- Keeps a stack of three pouch cells from rattling under the lid of a small aircraft's battery.
- Datum: front edge of the stack's top face, which is flat, 36 mm wide and 68 mm long.
- Lid above: its inner face slopes. The gap falls evenly from 5.1 mm at the front edge to 3.6 mm at 65 mm from it, then drops to 2.4 mm at the rear edge.
- A temperature sensor, 4 mm wide, lies on the centre line from 6 to 14 mm and must stay uncovered.
- The cells swell with age, by up to 2.4 mm over the stack. The pad must give way and never press a hard edge into a pouch.
- 60,000 a year.

A pouch cell wants light, even pressure and room to grow, which calls for soft foam and not a moulded rib. A flat block cut from sheet with a steel-rule die is enough, because the foam takes up the slope of the lid by itself.

- It is 5 mm thick. In place it is squeezed by about 0.2 mm at the front edge and 0.8 mm at the rear, so it touches over its whole area from the first day.
- When the stack has swollen by 2.4 mm, 1.8 mm is left at the tighter edge. The foam must therefore be soft and open enough to close to about a third of its height.
- At 28 x 26 mm it covers the middle of the cells and stays off their edges. It starts 1 mm behind the sensor.
- Corners have a 1.3 mm radius, so they don't lift or tear in handling.

The model, in OpenSCAD:

```openscad
// Top pad. The origin is the middle of its underside, which lies on the stack's centre line, 28 mm behind the front edge; x runs across the stack, y to the rear.

$fn = 96;

PAD_R = 1.3;
TOP_PAD = [28, 26, 5];

module slab(size, r) {
    linear_extrude(size.z)
        offset(r)
            square([size.x - 2 * r, size.y - 2 * r], center = true);
}

slab(TOP_PAD, PAD_R);
```
